Each of a measuring machine's three belt drives has one shaft that takes torque from a large pulley and gives it to a smaller one: 900 shafts a year. Measure along the axis from the bearing housing's outer face. Two 608 bearings, bore 8 mm, occupy 0 to 7 and 11 to 18 mm, with loose spacers from -4 to 0 and between them. The large pulley lies from -26 to -4 mm, the small one from 22 to 44 mm. Both have 8 mm bores and an M4 set screw in the outer 8 mm of their length. The small pulley's belt runs at 29 mm and pulls with 300 N in all. Peak torque is 2.9 Nm, in both directions, at 225 rpm. Both bearings are slid on from the large pulley's side. It runs indoors without added oil.

The belt pulls 14.5 mm beyond the nearer bearing's centre, so bending governs: 300 x 14.5 = 4350 Nmm, or 86 MPa in an 8 mm shaft. With 29 MPa of torsion the combined stress is about 100 MPa, which free-machining 303 stainless carries. It also stays clean without a coating that would alter the bearing fit.

The shaft is 70 mm long. A collar, 11 mm across and 4 mm wide, is turned in one piece with it between the outer bearing and the small pulley. It gives the bearing stack a fixed shoulder. The other side must stay plain so that the bearings can pass.

A flat 0.5 mm deep and 8 mm long is milled at each end, under the set screws. It keeps the screw's burr below the bearing diameter and helps stop the pulley creeping as torque reverses. The ends are chamfered 0.5 mm to start the bearings.

The part in FreeCAD (millimetres):

```python
"""Drive shaft."""

import FreeCAD as App
import Part
from FreeCAD import Vector

SIDES = (-1, 1)
PLATE_T = 20
PLATE_LIP = 2
SHAFT_D, COLLAR_D, SPACER_L, FLAT = 8, 11, 4, 0.5
PULLEY_FACE, PULLEY_RIM, PULLEY_HUB = 11, 1.5, 8
PULLEY_L = PULLEY_FACE + 2 * PULLEY_RIM + PULLEY_HUB
SHAFT_Z = (-SPACER_L - PULLEY_L, PLATE_T - PLATE_LIP + SPACER_L + PULLEY_L)


def rod(d, z0, z1):
    return Part.makeCylinder(d / 2, z1 - z0, Vector(0, 0, z0))


r, collar = SHAFT_D / 2, PLATE_T - PLATE_LIP
shaft = rod(SHAFT_D, *SHAFT_Z)
shaft = shaft.makeChamfer(0.5, [e for e in shaft.Edges if isinstance(e.Curve, Part.Circle)])
shaft = shaft.fuse(rod(COLLAR_D, collar, collar + SPACER_L)).removeSplitter()
for s, end in zip(SIDES, SHAFT_Z):  # flats for the pulleys' set screws
    z = min(end, end - s * PULLEY_HUB)
    shaft = shaft.cut(Part.makeBox(2 * r, FLAT, PULLEY_HUB, Vector(-r, -r, z)))

result = shaft.removeSplitter()
Part.show(result)
```
